- Holds the pivot of a sprung caster's rocker on a robot's chassis.
- Datum: top of the chassis plate, midway between two M4 threads that are 26 mm apart across the rocker.
- The rocker is a channel 56 mm wide outside, centred on the datum. It turns a few degrees on a 6 mm pin, 37 mm above the plate.
- The pin pushes upward with up to 50 N when the robot brakes or crosses a panel joint.
- The rocker must not wander sideways by more than 1 mm.
- Height available: 60 mm above the plate.
- Indoor, dry; 4,000 a year.

Two pivot holes in line above a flat base make a U, and a bent strip is the cheapest way to one. I use 2 mm DC01 steel, 26 mm wide, laser-cut with all its holes and bent twice.

The legs stand 56.8 mm apart inside. That leaves the 56 mm rocker 0.4 mm on each side, so it turns freely and stays within the 1 mm allowed. The pin holes are 6.2 mm, and the legs end 8 mm above the pin's centre.

Each leg pulls up with 25 N, about 16 mm outside its screw. That is 410 N mm on a base section weakened by the 4.5 mm screw hole, or some 29 MPa, which mild steel carries easily. Both screws go in from above between the legs, before the rocker is fitted.

The program sets out half of the strip's middle line in `FORK_LINE`, then adds its mirror image, which completes the U. The first half alone would give only one flat leg, without the base, its two screw holes and the second leg.

The part in build123d (millimetres):

```python
"""Rocker fork. The datum, on top of the chassis plate, lies at z = 16."""

from math import dist
from build123d import *

TOP_Z = 120
CLEAR_M4 = 4.5
CHASSIS_Z = 13
CHASSIS_T = 3
DECK_Z = CHASSIS_Z + CHASSIS_T
SHEET_T, BLANK_R = 2, 3
ROCKER_PIVOT = (62, 53)
ROCKER_HALF = 27
ROCKER_TOP_Z = 61
ROCKER_PIN_D = 6
FORK_L = 26
FORK_PLAY = 0.4
FORK_SCREW_PITCH = 26
FORK_HALF = ROCKER_HALF + SHEET_T + FORK_PLAY
SIDES = (-1, 1)
FAR = 300
FORK_LINE = [(-FORK_HALF, ROCKER_TOP_Z), (-FORK_HALF, DECK_Z + SHEET_T / 2)]
FORK_LINE += [(-x, z) for x, z in reversed(FORK_LINE)]  # the mirrored half completes the U


def outline(corners, plane=Plane.XY):
    """A closed sketch through corners (x, y) or (x, y, radius)."""
    points = [corner[:2] for corner in corners]
    if sum(a[0] * b[1] - a[1] * b[0] for a, b in zip(points, points[1:] + points[:1])) < 0:
        points.reverse()
    with BuildSketch(plane) as sketch:
        Polygon(*points, align=None)
        for x, y, radius in (corner for corner in corners if len(corner) == 3):
            fillet(sketch.vertices().sort_by_distance((x, y, 0))[0], radius)
    return sketch.sketch


def drill(places, d, start, end, plane=Plane.XY):
    """Round holes at places on a plane, from start to end along its normal."""
    with BuildSketch(plane.offset(start)) as holes:
        with Locations(*places):
            Circle(d / 2)
    extrude(holes.sketch, end - start, mode=Mode.SUBTRACT)


def bent_strip(line, thickness, width, corner=BLANK_R):
    """A strip along a middle line in XZ, with square bends of one thickness' inside radius."""
    ways = [(Vector(b) - Vector(a)).normalized() for a, b in zip(line, line[1:])]
    lefts = [Vector(-way.Y, way.X) * thickness / 2 for way in ways]
    faces = []
    for side in SIDES:
        face = [tuple(Vector(line[0]) + lefts[0] * side)[:2]]
        for k, point in enumerate(line[1:-1]):
            inside = ways[k].cross(ways[k + 1]).Z * side > 0
            face.append((*tuple(Vector(point) + (lefts[k] + lefts[k + 1]) * side)[:2], thickness if inside else 2 * thickness))
        faces.append(face + [tuple(Vector(line[-1]) + lefts[-1] * side)[:2]])
    with BuildPart() as piece:
        extrude(outline(faces[0] + faces[1][::-1], Plane.XZ), width / 2, both=True)
        fillet([edge for edge in piece.edges() if abs(edge.length - thickness) < 0.01 and min(dist((edge.center().X, edge.center().Z), end) for end in (line[0], line[-1])) < 0.01], corner)
    return piece.part


with BuildPart() as piece:
    add(bent_strip(FORK_LINE, SHEET_T, FORK_L), rotation=(0, 0, 90))
    drill([(0, side * FORK_SCREW_PITCH / 2) for side in SIDES], CLEAR_M4, 0, TOP_Z)
    drill([(0, ROCKER_PIVOT[1])], ROCKER_PIN_D + 0.2, -FAR, FAR, Plane.XZ)

result = piece.part
```
